The control mast of a small carrier has two aluminium side plates, 258.7 mm apart inside. This part closes the mast in front, on top and at its upper rear, and carries the rider's controls. From the rear panel's lower edge (x forward, z up), it follows the side plates' corners: (0, 0), (0, 60), (118, 60), (603, -138), (651, -419).

- Rear panel, all at z = 28: a stop button with a 22 mm thread in the middle; four push buttons with 19 mm threads at 55 and 95 mm each side.
- Sloping top: a camera with a 16 mm stem at x = 240; two cable grommets for 25 mm holes in 2 mm sheet at x = 175, 80 mm each side.
- The side plates carry the rider's pull; this part sees only thumbs, a 0.33 kg camera and weather.
- It is joined for good to the side plates.
- 200 a year.

Rain falls on the top and runs down the front, so I want no seams there. One strip of sheet with three bends follows all four panels, and leaves only the two long edges to weld to the side plates.

5052-H32 suits this: it bends without cracking, welds well and doesn't rust. The loads are small, so the grommets decide the thickness: 1.9 mm fits their 2 mm groove. The inside bend radius equals the thickness, which keeps the corners close to those of the side plates.

All holes are cut by the laser in the flat sheet: 22.3 for the stop button, 19.2 for the four buttons, 16.5 for the camera's stem and 25 for the grommets. They lie well away from the bends, so folding doesn't pull them out of round. At 200 a year this needs no tooling of its own.

CAD program (CadQuery, mm):

```python
"""Mast front. x forward, y to the left from the middle, z up; the rear panel's lower edge lies at x = 360, z = 1135."""

import cadquery as cq

THIN = 1.9
MEDIUM = 2.66
SIDES = (-1, 1)  # right, left
MAST_Y = 132
MAST_IN = MAST_Y - MEDIUM
STEP, KNEE, CREST, HEAD_TOP, HEAD_LOW = (1011, 716), (963, 997), (478, 1195), (360, 1195), (360, 1135)
CAMERA_X = 600
WIRE_X = 535
WIRE_Y = 80
PANEL_Z, BUTTON_YS = 1163, (-95, -55, 55, 95)


def between(a, b, share):
    return tuple(p + (q - p) * share for p, q in zip(a, b))


def inner_side(points, t):
    """The (x, z) points of a sheet's inner face, t to the left of its outer face."""
    normals = [cq.Vector(a[1] - b[1], b[0] - a[0]).normalized() for a, b in zip(points, points[1:])]
    inner = []
    for p, m, n in zip(points, normals[:1] + normals, normals + normals[-1:]):
        shift = (m + n) * (t / (1 + m.dot(n)))
        inner.append((p[0] + shift.x, p[1] + shift.y))
    return inner


def on_deck(x):
    """A plane on the mast's sloping top, its x axis to the left and its normal pointing out."""
    px, pz = between(KNEE, CREST, (KNEE[0] - x) / (KNEE[0] - CREST[0]))
    return cq.Plane(origin=(px, 0, pz), xDir=(0, 1, 0), normal=(CREST[1] - KNEE[1], 0, KNEE[0] - CREST[0]))


outer = [between(STEP, KNEE, 0.003), KNEE, CREST, HEAD_TOP, HEAD_LOW]
inner = inner_side(outer, THIN)
skin = cq.Workplane("XZ").polyline(outer + inner[::-1]).close().extrude(MAST_IN, both=True)

# bends
for corners, radius in ((inner[1:-1], THIN), (outer[1:-1], 2 * THIN)):
    for x, z in corners:
        skin = skin.edges(cq.selectors.NearestToPointSelector((x, 0, z))).fillet(radius)

panel = cq.Plane(origin=(HEAD_TOP[0], 0, PANEL_Z), xDir=(0, 1, 0), normal=(-1, 0, 0))
for plane, ys, d in (
    (panel, BUTTON_YS, 19.2),
    (panel, (0,), 22.3),
    (on_deck(CAMERA_X), (0,), 16.5),
    (on_deck(WIRE_X), [s * WIRE_Y for s in SIDES], 25),
):
    skin = skin.copyWorkplane(cq.Workplane(plane)).pushPoints([(y, 0) for y in ys]).hole(d, 2 * THIN)

result = skin
```
